Each end of a delta robot's rod needs an eye that joins the rod's tube to a pivot pin. Taking the pin's axis as datum, the tube (14 mm outside, 12 inside) starts 18 mm away. A polymer bush of 16 mm outside diameter is pressed into the eye. The cheek that carries the pin lies 8 mm to one side of the eye's middle, with a 2 mm bush flange and seal between, and the pin's cap lies 7.2 mm to the other side, with an O-ring squeezed to 1.2. The rod pulls and pushes with up to 1375 N and tilts 45° each way. The two eyes of a rod must be parallel and exactly spaced. It is washed daily above food; 600 a year are needed.

The gaps leave exactly 12 mm for the eye: 8 less 2 on one side, 7.2 less 1.2 on the other. I turn a 24 mm ball on a 14 mm neck from stainless 316 and cut two flats on it. The ball is round about the pin's axis, so the eye needs no more room when the rod tilts.

Round the 16 mm bore the wall is 4 mm at its thickest. The two sides together have about 84 mm², so 1375 N gives 16 MPa.

The neck meets the tube flush at 18 mm, and an 11.8 mm spigot, 6 long, centres the tube for welding. The spigot is bored 8 mm, 9 deep.

Welding would pull finished bores out of line. Flats and bores are therefore milled afterwards, both eyes of a rod in one fixture, which sets their distance and twist.

CAD program (FreeCAD, mm):

```python
"""Rod eye."""

import math
import FreeCAD as App
import Part
from FreeCAD import Vector

LEAD = 0.5  # lead-in chamfer
WELD_GAP = 0.2  # on diameter, between the spigot and the tube that it is welded into
BUSH_D = 16
BUSH_LEAD = 0.3
ROD_D, EYE_D, EYE_W, EYE_FLAT_L, EYE_NECK = 14, 24, 12, 13, 18
ROD_WALL, EYE_SPIGOT_L, EYE_HOLLOW = 1, 6, (8, 9)


def sink(shape, point, way, d, depth, lead=0):
    """A round pocket, down from the point on a face that looks along way, with a lead-in."""
    shape = shape.cut(Part.makeCylinder(d / 2, depth, point, -way))
    if lead:
        shape = shape.cut(Part.makeCone(d / 2 + lead, d / 2, lead, point, -way))
    return shape


def rod_eye_section():
    ball, neck, spigot, end = EYE_D / 2, ROD_D / 2, (ROD_D - WELD_GAP) / 2 - ROD_WALL, EYE_NECK + EYE_SPIGOT_L
    throat = math.sqrt(ball**2 - neck**2)
    arc = Part.Arc(Vector(0, 0, -ball), Vector(ball, 0, 0), Vector(neck, 0, throat)).toShape()
    points = [(neck, throat), (neck, EYE_NECK), (spigot, EYE_NECK), (spigot, end - LEAD), (spigot - LEAD, end), (0, end), (0, -ball)]
    outline = Part.makePolygon([Vector(x, 0, z) for x, z in points])
    return Part.Face(Part.Wire([arc] + outline.Edges))


eye = rod_eye_section().revolve(Vector(0, 0, 0), Vector(0, 0, 1), 360)
eye = sink(eye, Vector(0, 0, EYE_NECK + EYE_SPIGOT_L), Vector(0, 0, 1), *EYE_HOLLOW)
for side in (-1, 1):
    corner = Vector(side * (EYE_W + EYE_D) / 2 - EYE_D / 2, -EYE_D, EYE_FLAT_L - 2 * EYE_D)
    eye = eye.cut(Part.makeBox(EYE_D, 2 * EYE_D, 2 * EYE_D, corner))
eye = sink(eye, Vector(EYE_W / 2, 0, 0), Vector(1, 0, 0), BUSH_D, EYE_W, BUSH_LEAD)

result = eye
Part.show(result)
```
